A pool cleaner's turbine carries eight hinged vanes; design the vane. Per year: 160,000.

Each hinges in a C-shaped socket of the hub. The sockets' axes lie on a radius of 18.5 from the turbine's axis, 45° apart, with a bore of 5.7 at mid-length that widens slightly toward both ends. The vane slides in sideways. Its socket lets it swing 46°, from open to folded back, against the turbine's turning.

The housing's round wall has a radius of 46.5, and its side walls are 55 apart at the narrowest place. In front, the wall stands 63 from the axis, and stones 20 mm long must get past there.

A 9 mm water jet hits the open vane 37 from the turbine's axis, with 13 N at stall. Sand and chlorinated water reach every joint; there is no grease.

Open, the vane should catch the jet and nearly reach the housing. Folded, it should lie close round the hub. A curved blade does both: radius 18.5, sweep 105°, chord 29.4 mm. Its tip runs at radius 45.3, 1.2 mm from the wall. Folded, it reaches only 34.4, which leaves 29 mm in front.

Acetal runs wet without grease and moulds in one shot. The root is a 5.4 mm bead, 0.3 mm smaller than the socket, so sand can wash out. A flat on the root keeps the gate's mark off the socket.

The blade is 1.6 mm thick and 54.2 long. At stall the jet acts about 23 mm from the root: 13 × 23 / (54.2 × 1.6² / 6) = 13 MPa. A 4.2 mm bead stiffens the tip, and the nooks behind both beads are filled so that the mould opens freely.

The part in CadQuery (millimetres):

```python
"""Vane. About its root, with its chord along +x."""

import math
import cadquery as cq

ROOT_D = 5.4
TIP_D = 4.2
BLADE_R = 18.5
BLADE_SWEEP = 105
BLADE_T = 1.6
VANE_HALF = 27.1
ROOT_FLAT = 2.2  # from the root's axis to the flat that keeps the gate's vestige clear of the socket


def polar(r, angle, about=(0, 0)):
    return about[0] + r * math.cos(math.radians(angle)), about[1] + r * math.sin(math.radians(angle))


BLADE_CHORD = 2 * BLADE_R * math.sin(math.radians(BLADE_SWEEP / 2))
BLADE_CENTRE = polar(BLADE_R, 90 - BLADE_SWEEP / 2)

# the blade's ends lie within the beads
start, middle, end = -90 - BLADE_SWEEP / 2, -90, -90 + BLADE_SWEEP / 2
outer = BLADE_R + BLADE_T / 2
inner = BLADE_R - BLADE_T / 2
vane = (
    cq.Workplane("XY")
    .moveTo(*polar(outer, start, BLADE_CENTRE))
    .threePointArc(polar(outer, middle, BLADE_CENTRE), polar(outer, end, BLADE_CENTRE))
    .lineTo(*polar(inner, end, BLADE_CENTRE))
    .threePointArc(polar(inner, middle, BLADE_CENTRE), polar(inner, start, BLADE_CENTRE))
    .close()
    .extrude(VANE_HALF, both=True)
)

for x, d, way in ((0, ROOT_D, 1), (BLADE_CHORD, TIP_D, -1)):
    bead = cq.Workplane("XY").center(x, 0).circle(d / 2).extrude(VANE_HALF, both=True)
    # the nook behind the bead is filled
    nook = (
        cq.Workplane("XY")
        .polyline([(x, 0), (x + way * (d / 2 - 0.03), 0), (x + way * (d / 2 + 0.03), -d / 2)])
        .close()
        .extrude(VANE_HALF, both=True)
    )
    vane = vane.union(bead).union(nook)

vane = vane.cut(
    cq.Workplane("XY")
    .center(-ROOT_FLAT - ROOT_D / 2, 0)
    .rect(ROOT_D, ROOT_D)
    .extrude(VANE_HALF, both=True)
)

result = vane
```
